On each side of a drone, two legs stand 200 mm apart and need a tie between them. The slung load also hangs from this tie. Datum: midway between the legs, measuring toward either one.

A fitting on each leg takes the tie's end in a 25.2 mm bore from 48 to 83 mm, and an M5 bolt crosses it at 64 mm. In the middle an M5 eye bolt passes through at right angles to those two bolts, with its eye below and a nut on top.

Each eye carries 6 kg. With the fuel nearly gone, full thrust puts 23 N on each kilogram, which makes about 140 N an eye. Outdoors, with 240 needed a year.

The fittings' bores settle the outside at 25 mm, so I look for the lightest stock tube of that size. A 1.2 mm wall is ample.

Even if it were free over its whole length, 140 N in the middle would bend it with 140 x 166 / 4 = 5.8 N m. The eye's hole cuts the most strained sides there and leaves about 370 mm³, so the stress is 16 MPa. 6061-T6 does that easily.

The tube is sawn to 166 mm and reaches the floors of both fittings. Holes of 5.1 mm cross it 19 mm from each end, and a third one, turned by 90°, goes through the middle for the eye. All are drilled in a jig, which keeps the eye square to the end bolts. The eye's nut should only be snug, because a thin tube flattens under a hard-tightened bolt.

The model, in build123d:

```python
"""Brace. It lies along z with one end at z = 0, so the middle between the legs is at z = 83; the eye's hole runs along y."""

from build123d import *

LEG = 25
LEG_Y = 100
SKID_WALL = 1.2  # skids and braces
TEE_FLOOR = 17
TEE_BOLT = 36
CROSS_HOLE = 5.1
CUT = Mode.SUBTRACT
LEFT = (-1, 0, 0)
FRONT = (0, -1, 0)


def drill(d, points, way, depth):
    add([Solid.make_cylinder(d / 2, depth, Plane(origin=p, z_dir=way)) for p in points], mode=CUT)


def tube(d, wall, length, holes, hole=CROSS_HOLE):
    """A tube along z, drilled right across along x."""
    with BuildPart() as piece:
        with BuildSketch():
            Circle(d / 2)
            Circle(d / 2 - wall, mode=CUT)
        extrude(amount=length)
        drill(hole, [(d, 0, z) for z in holes], LEFT, 2 * d)
    return piece.part


length = 2 * (LEG_Y - TEE_FLOOR)
with BuildPart() as brace:
    add(tube(LEG, SKID_WALL, length, [TEE_BOLT - TEE_FLOOR, length - TEE_BOLT + TEE_FLOOR]))
    drill(CROSS_HOLE, [(0, LEG, length / 2)], FRONT, 2 * LEG)

result = brace.part
```
